- Locks a cable plug on its socket. It must give way by itself when the plug is pushed on, and free the plug when a thumb presses it.
- Datum: socket's axis; back face of the socket's lip when home.
- Lip: 18.4 mm across, 2.5 mm wide; behind it a 16 mm groove, 2.8 wide, then a bevel 1.2 long up to the barrel, 18.5 across.
- Pocket in the plug: crosswise, centred 1 mm in front of the datum face, 6.5 mm wide at its mouth, 6.1 at its floor. Its mouth runs from 6.9 to 18.1 mm off the axis, and from 6.1 where the hook goes in; its floor ends at 14.5. Mouth 11 mm above the axis, floor 9.8 below.
- Slot under the socket: 3.9 mm wide, from 2.8 to 8.4 mm off the axis.
- Window in the pocket's front wall: 3 mm wide, 4.3 high, centred 14.4 mm off the axis, top edge 6 mm above the axis, to keep the part in.
- Return spring: 3.4 mm across, 7 long at rest, 5 to 9 N, standing in a seat 0.3 mm deep in the floor.
- Pull on the lock: 150 N. Damp, V-0; 50,000 a year.

A press should move the catch away from the socket, so the catch goes on the far side of the axis: a stem runs down past the socket and a hook turns in under the lip. At rest the hook lies in the groove and overlaps the lip by up to 1.2 mm, on about 6.6 mm² in all. The pull of 150 N then gives 23 N/mm².

The stroke to the pocket's floor is 1.8 mm and leaves 0.35 mm between lip and hook. On the hook's front a ramp rises 0.38 mm per millimetre, so the lip drives the button down without a thumb.

I mould it in glass-filled PBT, V-0, which takes up little water and so keeps sliding in a damp pocket. Coring evens the walls and frees a snap arm, 8.4 mm long and about 0.9 thick. Its barb stands out 0.8 mm; pushed in fully, the strain is 1.5%. The barb stops under the window's top edge. A bore in the foot holds the spring.

The model, in build123d:

```python
"""Button.

The origin is on the socket's axis at the plug's front face, 5.5 mm in front of the lip's back face when home.
x runs toward the plug's back, z up, and the pocket lies toward -y.
"""

from math import radians, tan
from build123d import *

DRAFT = 0.6
SLOPE = tan(radians(DRAFT))
PLAY = 0.15  # a side, between mouldings
LIP_D = 18.4
LIP_W = 2.5
HEAD_W = 22
WELL_D, WELL_L = LIP_D + 2 * PLAY, 8
BUTTON_X, BUTTON_Y, BUTTON_W, BUTTON_L, BUTTON_R = 4.5, -11.9, 5.8, 9.4, 0.9
BUTTON_TOP, BUTTON_FOOT, STROKE, HEEL, DISH = 13, -8, 1.8, 1.2, 0.8
FLOOR_Z = BUTTON_FOOT - STROKE
BUTTON_FRONT = BUTTON_X - BUTTON_W / 2
WINDOW_Y = -14.4
WINDOW_W = 3
WINDOW_TOP = 6
CATCH_X, CATCH_LAND, CATCH_RISE = WELL_L - LIP_W - 0.3, 0.5, 1.5  # the lip overruns the catch by 0.3
HOOK_Y, HOOK_L, HOOK_W = -3.1, 5, CATCH_X - BUTTON_FRONT  # the catch reaches 70 degrees round, under the lip
RAMP = 0.38  # the button's travel for each mm of the plug's
GUIDE = 1.2
SPRING_Y, SPRING_Z = -11.7, FLOOR_Z - 0.3
SPRING_D = 3.4
SPRING_L = 7


def button_coring():
    """Hollows the button and frees its snap arm."""
    front, shelf, roof = BUTTON_FRONT, SPRING_Z + SPRING_L + 1.5, HEAD_W / 2 - DISH
    with BuildPart() as room:
        with BuildSketch(Plane.XZ.offset(-BUTTON_Y - BUTTON_L / 2 - 0.5)):
            Polygon((front + 0.8, shelf - 0.8), (front + 1.9, shelf - 0.8), (front + 1.9, shelf), (front + 3.2, shelf), (front + 3.2, roof),
                    (front - 1.2, roof), (front - 1.2, WINDOW_TOP), (front + 0.8, WINDOW_TOP), align=None)
        extrude(amount=BUTTON_L + HEEL + 1, taper=DRAFT)
    return room.part


front, heel = BUTTON_FRONT, HEAD_W / 2 - DISH - GUIDE
grow = (BUTTON_TOP - BUTTON_FOOT) * SLOPE
x, y, parting = BUTTON_W / 2 + grow, BUTTON_L / 2 + grow, BUTTON_Y - WINDOW_Y
side = [(x - (y + parting) * SLOPE, -y), (x, parting), (x - (y - parting) * SLOPE, y)]
with BuildPart() as button:
    with BuildSketch(Plane((BUTTON_X, BUTTON_Y, BUTTON_TOP), (1, 0, 0), (0, 0, -1))) as top:
        Polygon(*side, *[(-u, v) for u, v in reversed(side)], align=None)
        ends = top.vertices().group_by(Axis.Y)
        fillet(ends[0] + ends[-1], BUTTON_R + grow)
    extrude(amount=BUTTON_TOP - BUTTON_FOOT, taper=DRAFT)
    with BuildSketch(Plane((BUTTON_X, BUTTON_Y + 2.8, BUTTON_TOP))):  # two grip lines
        with GridLocations(0, 1.3, 1, 2):
            Rectangle(3.8, 0.6)
    extrude(amount=0.2, taper=30)
    with BuildSketch(Plane((BUTTON_X, BUTTON_Y - y - HEEL, heel))):  # heel
        RectangleRounded(BUTTON_W - 0.4, 3 * HEEL, HEEL, align=(Align.CENTER, Align.MIN))
    extrude(amount=GUIDE + DISH)
    with Locations((BUTTON_X, WINDOW_Y, heel)):  # the stem is narrower than the head
        Box(2 * BUTTON_W, BUTTON_L, HEAD_W, align=(Align.CENTER, Align.MAX, Align.MAX), mode=Mode.SUBTRACT)
    with Locations((CATCH_X, HOOK_Y, STROKE - HEAD_W / 2)):  # hook
        Box(HOOK_W, HOOK_L, HOOK_L, align=(Align.MAX, Align.MAX, Align.MIN))
    with BuildSketch(Plane.YZ.offset(CATCH_X)):  # room for the lip behind the catch
        Circle(WELL_D / 2 + PLAY)
    extrude(amount=WELL_L, mode=Mode.SUBTRACT)
    for way in ((1, 0, 0), (-1, 0, -RAMP)):  # its land, and a ramp that the lip meets at the hook's tip
        with BuildSketch(Plane.YZ.offset(CATCH_X - CATCH_LAND)):
            with Locations((0, CATCH_RISE)):
                Circle(LIP_D / 2 + 0.25)
        extrude(amount=HOOK_W + 0.6, dir=way, mode=Mode.SUBTRACT)
    with BuildSketch(Plane.YZ):  # the lip passes here when the button is down
        with Locations((0, STROKE)):
            Circle(LIP_D / 2 + 0.35)
    extrude(amount=WELL_L, mode=Mode.SUBTRACT)
    add(button_coring(), mode=Mode.SUBTRACT)
    with BuildSketch(Plane.XZ.offset(-WINDOW_Y)):  # barb
        Polygon((front + 0.2, WINDOW_TOP - 1.8), (front + 0.2, WINDOW_TOP), (front - 0.95, WINDOW_TOP),
                (front - 0.95, WINDOW_TOP - 0.2), align=None)
    extrude(amount=0.2 - WINDOW_W / 2)
    with BuildSketch(Plane((BUTTON_X, SPRING_Y, BUTTON_FOOT))):  # the spring goes in with the button, in this bore
        Circle(SPRING_D / 2 + PLAY)
    extrude(amount=SPRING_Z + SPRING_L - BUTTON_FOOT, taper=DRAFT, mode=Mode.SUBTRACT)

result = button.part
```
